- The fixed table of an inverted microscope: it holds culture vessels while objectives look up through it.
- Datum: optical axis, and the tops of the body's two legs (z = 0). Vessels stand at z = 16 mm.
- Legs: about 195 mm apart, front to back, with M4 threads at (±23, -89) and (0, 123).
- Vessels: 35 to 90 mm dishes, 76 x 26 slides, 127.76 x 85.48 plates and flasks, slid about by hand.
- Four objectives swing beneath on a turret. Its axis passes through (0, 18.8, -36.8) and leans 20° to the rear. The longest reaches 41.2 mm from its shoulder, which lies at z = -30 on the optical axis. It is 22 mm thick, narrowing to 18 mm from 9 to 7 mm below its tip and to 10 mm over the last 4 mm. Focusing moves them from 2 mm down to 9 mm up.
- A hand presses with up to 20 N anywhere.
- Room: y = -125 to 145.
- Spilt medium, daily 70% ethanol. 400 a year.

Two demands pull against each other: the table must bridge 195 mm between the legs, yet be thin where leaning objectives swing up through it.

- **Section:** 16 mm at the rim, with a 150 mm circle recessed from below to leave 3 mm. At full thickness the opening would have to be much larger to clear the objectives.
- **Strength:** a 20 mm wide strip of the thin part, taken as an 83 mm cantilever, sees 55 MPa under 20 N (20 × 83 × 6 / (20 × 3²)). 6061-T6 bears that well. The skin still gives a little, so focus shifts while a hand leans there.
- **Opening:** a keyhole along the objectives' path, narrow from front to back so that a 35 mm dish centred on the axis still spans it. A 2 mm chamfer below clears the longest objective at the top of its stroke.
- **Screws:** 5 mm deep counterbores put the 4 mm M4 heads 1 mm under the surface, so vessels slide over them.
- **Making:** milled from plate and hard anodised against sliding vessels and ethanol. It measures 208 x 225 mm.

The model, in build123d:

```python
"""Stage."""

from build123d import *

LOW = (Align.CENTER, Align.CENTER, Align.MIN)
CLEAR = {2.5: 2.9, 3: 3.4, 4: 4.5, 6: 6.6}  # screw clearance holes
SINK = {3: 6, 4: 8}  # counterbores for cap screws


def pairs(*places):
    return [(side * x, *rest) for x, *rest in places for side in (-1, 1)]


STAGE_W, STAGE_L, STAGE_T, STAGE_AT = 208, 225, 16, (-14, 17.5)
STAGE_SKIN, STAGE_SINK, STAGE_POCKET_D, STAGE_POCKET_Y, KEYHOLE_RELIEF, KEYHOLE_BREAK = 3, 5, 150, 22, 2, 0.4
STAGE_HOLES = [*pairs((23, -89)), (0, 123)]


def keyhole():
    """It follows the path of the objectives."""
    with BuildSketch() as opening:
        with BuildLine():
            ThreePointArc((-42, 17), (-8, -11), (33, -3))
            ThreePointArc((33, -3), (43, 21), (17, 24))
            ThreePointArc((17, 24), (-5, 14), (-30, 25.5))
            ThreePointArc((-30, 25.5), (-40, 26), (-42, 17))
        make_face()
        fillet(vertices(), 6)
    return opening.sketch


with BuildPart() as stage:
    with BuildSketch():
        with Locations(STAGE_AT):
            RectangleRounded(STAGE_W, STAGE_L, 4)
    extrude(amount=STAGE_T)
    with Locations((0, STAGE_POCKET_Y)):
        Cylinder(STAGE_POCKET_D / 2, STAGE_T - STAGE_SKIN, align=LOW, mode=Mode.SUBTRACT)
    with BuildSketch():
        add(keyhole())
    extrude(amount=STAGE_T, mode=Mode.SUBTRACT)
    for z, size in ((STAGE_T - STAGE_SKIN, KEYHOLE_RELIEF), (STAGE_T, KEYHOLE_BREAK)):  # the relief clears the 40x at the top of the stroke
        chamfer(stage.faces().filter_by(Plane.XY).filter_by_position(Axis.Z, z - 0.1, z + 0.1)[0].inner_wires()[0].edges(), size)
    with Locations(*[(x, y, STAGE_T) for x, y in STAGE_HOLES]):
        CounterBoreHole(CLEAR[4] / 2, SINK[4] / 2, STAGE_SINK)

result = stage.part
```
